A servo motor's rotor has six iron poles with ferrite magnets between them. Two identical plates, one at each end, tie the poles to the shaft. We need 12,000 plates a year.

From the shaft's axis: the shaft is 15 mm in diameter, with a keyway 3 mm wide and 1.4 mm deep at 0°. Each pole has a 3.5 mm peg at radius 16.5 mm, at 0° and every 60°, which stands 1.5 mm out of its end face. The magnets reach from radius 8 to 20 mm, and the plate must keep them from sliding out. The rotor is 44.2 mm across, and a fixed boss stands 2.5 mm from the poles' front ends.

The plate must not lead flux from pole to pole. Peak torque is 0.9 N m. At 4,000 rpm each pole, with its share of magnet, pulls outward with up to about 90 N, shared by both plates. Everything is bonded on assembly.

Flux rules out plain steel, since a steel plate would short all six magnets. Stainless 304 does not carry it, and it stamps well. At 12,000 a year a progressive die makes the plate complete, with two of the peg holes as pilots.

It is 1.5 mm thick, level with the pegs, and leaves 1 mm to the fixed boss. At 42 mm across it covers the magnets by 1 mm and stays inside the rotor's rim.

A tab in the bore, 2.8 mm wide, drops into the shaft's keyway, so no loose key is needed. If one plate had to take the whole 0.9 N m without the bond, the tab would see about 130 N on a flank of 1.05 × 1.5 mm, or 83 MPa: the shaft is round, so the keyway is only 1.25 mm deep at its sides, and the tab stops 0.2 mm above its floor. Each peg hole carries 45 N, 9 MPa on the peg's width.

Bore and peg holes have 0.1 and 0.2 mm of play, which lets a fixture centre the poles before the adhesive sets.

The part in FreeCAD (millimetres):

```python
"""Rotor end plate."""

import FreeCAD as App
import Part
from FreeCAD import Vector

POLES = 6
PEG_D, PEG_R = 3.5, 16.5
END_PLATE_D, END_PLATE_T, END_PLATE_PLAY = 42, 1.5, 0.1
ROTOR_SEAT_D = 15
ROTOR_KEYWAY_W = 3
ROTOR_KEYWAY_DEPTH = 1.4
END_PLATE_BORE, PEG_HOLE = ROTOR_SEAT_D + END_PLATE_PLAY, PEG_D + 2 * END_PLATE_PLAY
END_PLATE_TAB_W, END_PLATE_TAB_R = ROTOR_KEYWAY_W - 2 * END_PLATE_PLAY, ROTOR_SEAT_D / 2 - ROTOR_KEYWAY_DEPTH + 0.2

plate = Part.makeCylinder(END_PLATE_D / 2, END_PLATE_T)
bore = Part.makeCylinder(END_PLATE_BORE / 2, END_PLATE_T)
tab = Part.makeBox(ROTOR_KEYWAY_W, END_PLATE_TAB_W, END_PLATE_T,
                   Vector(END_PLATE_TAB_R, -END_PLATE_TAB_W / 2, 0))
plate = plate.cut(bore.cut(tab))

for i in range(POLES):
    peg_hole = Part.makeCylinder(PEG_HOLE / 2, END_PLATE_T, Vector(PEG_R, 0, 0))
    peg_hole.rotate(Vector(0, 0, 0), Vector(0, 0, 1), i * 360 / POLES)
    plate = plate.cut(peg_hole)

result = plate
Part.show(result)
```
